- The inner end rib of a removable drone tail panel. It shapes the skins and sets the panel's angle when it is pushed onto the fuselage.
- Datum: the leading edge at this rib, measured aft along the chord.
- Skins: 0.8 mm plastic, symmetrical section, 10% thick measured inside them, chord 160 mm, glued on above and below.
- At 73 mm: a bonded carbon sleeve of 8 mm outer diameter and 6.1 mm bore, which takes the 6 mm main rod.
- At 23 mm: a fixed 4 mm peg from the fuselage. It only stops the panel from pitching.
- At 117 mm: the control surface's drive hub, 6.2 mm in diameter, turning freely.
- Load: 15 N of lift on the panel, mostly taken by the main rod; a few newtons up or down at the peg.
- Damp air, repeated fitting. 400 a year.

A flat plate is all that this needs: 3 mm birch plywood, laser cut. It is light, glues well to the skins and is stiff enough for a peg load of a few newtons. For the damp air it must be the aircraft grade, with waterproof glue, and both faces and every edge that no glue will cover are thinly varnished before it goes in.

The outline lies 0.16 mm inside the skins for the adhesive and stops 14 mm short of the trailing edge, where the section gets too thin to be of use.

The three openings do different work:

- The sleeve's hole is 8.2 mm, a close fit for bonding. It fixes the panel's place.
- The peg has a slot, 4.2 mm high and 5.2 mm long. It is close in height, which sets the angle, and free along the chord, so that an error in the 50 mm between rod and peg can't jam the panel.
- The hub passes through a 7.4 mm hole with 0.6 mm all round. It needs that much: the fuselage carries the hub, and the sleeve can set 0.1 mm off centre in its hole. With the play of 0.05 mm at the rod and 0.1 mm at the peg, that can shift the hub's hole by 0.15 + 0.25 × 44/50 = 0.37 mm, and a cutting error of 0.1 mm makes it 0.47 mm. A 6.6 mm hole, with 0.2 mm all round, would be 0.27 mm short, and the hub would rub. With the panel off, the hub can hang off centre by the whole gap, so the control surface is steadied by hand while the panel is pushed on, until the hub has found its drive.

At the hub only 0.7 mm of wood remains above and below. The skins bridge it once they are glued on.

CAD program (CadQuery, mm):

```python
"""Tail root rib.

The finished plate lies flat, with x aft and y up. The brief's datum, the leading edge, is at about x = 1022.
The functions that shape the section count x outboard, y aft and z up.
"""

import math
import cadquery as cq

SEAM = 0.154  # bond line between two skins
BOND = 0.16  # bond line between a skin and what lies inside it
PLY = 3  # frames and ribs, of birch aircraft plywood
TAIL_LEAD = 1015
TAIL_SWEEP = 0.186
TAIL_TRAIL = 1183
TAIL_THICK = 0.1
TAIL_SKIN = 0.8
SLEEVE_WALL = 1
SLEEVE_FLOAT = 0.5
FLAP_CHORD = 44
TAIL_RIB_X = 39.8
TAIL_RODS = [(1045, 4), (1095, 6)]  # station, diameter
RUDDERVATOR_HUB = 6.2


def crossing(inside, near, far):
    """Where inside() stops being true between near and far."""
    for _ in range(22):
        mid = (near + far) / 2
        near, far = (mid, far) if inside(mid) else (near, mid)
    return near


def lead_y(x):
    return TAIL_LEAD + TAIL_SWEEP * x


def foil_point(x, side, inset, u):
    """A NACA four-digit section is the inside of the skin; u runs from 0 at the nose to 1 at the trailing edge."""
    nose = lead_y(x) + TAIL_SKIN
    chord = TAIL_TRAIL - nose

    def inner(u):
        s = u * u
        half = 0.2969 * u - 0.126 * s - 0.3516 * s ** 2 + 0.2843 * s ** 3 - 0.1036 * s ** 4
        return nose + s * chord, side * (chord * 5 * TAIL_THICK * half + SEAM / 2)

    (y0, z0), (y1, z1) = inner(u - 1e-4), inner(u + 1e-4)
    shift = side * (TAIL_SKIN - inset) / math.hypot(y1 - y0, z1 - z0)
    y, z = inner(u)
    return y - (z1 - z0) * shift, z + (y1 - y0) * shift


def foil(x, side, inset=0, end=1.0):
    return [foil_point(x, side, inset, end * k / 24) for k in range(25)]


def foil_u(x, y, side, inset):
    return crossing(lambda u: foil_point(x, side, inset, u)[0] < y, 0, 1)


def foil_sides(x, inset, to):
    """The upper side from the nose back to y = to, and the lower side forward again."""
    upper, lower = (foil(x, side, inset, foil_u(x, to, side, inset)) for side in (1, -1))
    nose = (upper[0][0], 0)
    return [nose, *upper[1:]], [*lower[:0:-1], nose]


def make_tail_rib():
    hinge_y = TAIL_TRAIL - FLAP_CHORD
    # the outline is taken at the rib's outer face
    upper, lower = foil_sides(TAIL_RIB_X + PLY / 2, TAIL_SKIN + BOND, TAIL_TRAIL - 14)
    knots = list(range(len(upper)))
    return (
        cq.Workplane("XY", origin=(0, 0, -PLY / 2))
        .moveTo(*upper[0])
        .spline(upper[1:], parameters=knots, includeCurrent=True)
        .lineTo(*lower[0])
        .spline(lower[1:], parameters=knots, includeCurrent=True)
        .close()
        .pushPoints([(TAIL_RODS[1][0], 0)])
        .circle(TAIL_RODS[1][1] / 2 + SLEEVE_WALL + 0.1)
        .pushPoints([(TAIL_RODS[0][0], 0)])
        .slot2D(2 * SLEEVE_FLOAT + TAIL_RODS[0][1] + 0.2, TAIL_RODS[0][1] + 0.2)  # the peg only sets the incidence
        .pushPoints([(hinge_y, 0)])
        .circle(RUDDERVATOR_HUB / 2 + 0.6)  # the fuselage carries the hub, and the panel's play must not reach it
        .extrude(PLY)
    )


result = make_tail_rib()
```
